A bush is wanted between a drone's accessory rail and the ring that holds it. It keeps rotor vibration, 110 Hz, from passing straight to the camera, and its grip fixes the rail.

Both neighbours share one axis:
- Ring: 14 mm bore, 6.4 mm wide, with 0.3 mm chamfers. The bush is pushed in by hand and must not work out sideways.
- Rail: carbon tube, 10 mm outside, within 0.05 mm, chamfered 0.3 mm at its ends.
- Where a bush holds the rail to the frame, it takes up to 14 N across the rail.
- Two bushes carry a 0.4 kg camera. At 30° of tilt it pulls along the rail with 2 N and must stay put, yet a pilot must be able to slide it by hand.
- No glue or tools. Outdoors, from frost to summer sun.
- Six per kit, 60,000 a year.

Rubber can't be compressed, only displaced. A tight bore inside the ring would have nowhere to go, and its grip would swing widely with small errors of size. So only two lips grip, at the ends and outside the ring, where the rubber is free to give. Their bore is 9.2 mm on the 10 mm rail. Between them the bore is 10.2 mm and clears it. Ramps lead from one to the other.

The groove is 14 mm in diameter and 6.4 mm wide, to match the ring. Flanges of 16.6 mm, 2 mm thick, keep the bush in place and are still soft enough to squeeze through the bore.

I estimate that a pair slides at about 45 N, far above the camera's 2 N; this is to be tested, as is the sag of one bush under 14 N. EPDM suits the weather. The piece is compression moulded round two pins that meet in the bore, and its lips stretch over them.

The part in CadQuery (millimetres):

```python
"""Grommet."""

import cadquery as cq

RING_BORE = 14
RING_W = 6.4
GROMMET_D, GROMMET_L, GROMMET_EDGE = 16.6, 10.4, 1
LIP_BORE, LIP_W, GROMMET_BORE, LIP_RAMP = 9.2, 1.2, 10.2, 1

lip = GROMMET_L / 2 - LIP_W
grommet = (
    cq.Workplane("XY", origin=(0, 0, -GROMMET_L / 2))
    .circle(GROMMET_D / 2)
    .circle(LIP_BORE / 2)
    .extrude(GROMMET_L)
    .edges("%CIRCLE")
    .fillet(GROMMET_EDGE)
)
groove = (
    cq.Workplane("XY", origin=(0, 0, -RING_W / 2))
    .circle(GROMMET_D)
    .circle(RING_BORE / 2)
    .extrude(RING_W)
)
bore = (
    cq.Workplane("XZ")
    .polyline([
        (0, -lip),
        (LIP_BORE / 2, -lip),
        (GROMMET_BORE / 2, LIP_RAMP - lip),
        (GROMMET_BORE / 2, lip - LIP_RAMP),
        (LIP_BORE / 2, lip),
        (0, lip),
    ])
    .close()
    .revolve(360, (0, 0), (0, 1))
)

result = grommet.cut(groove).cut(bore)
```
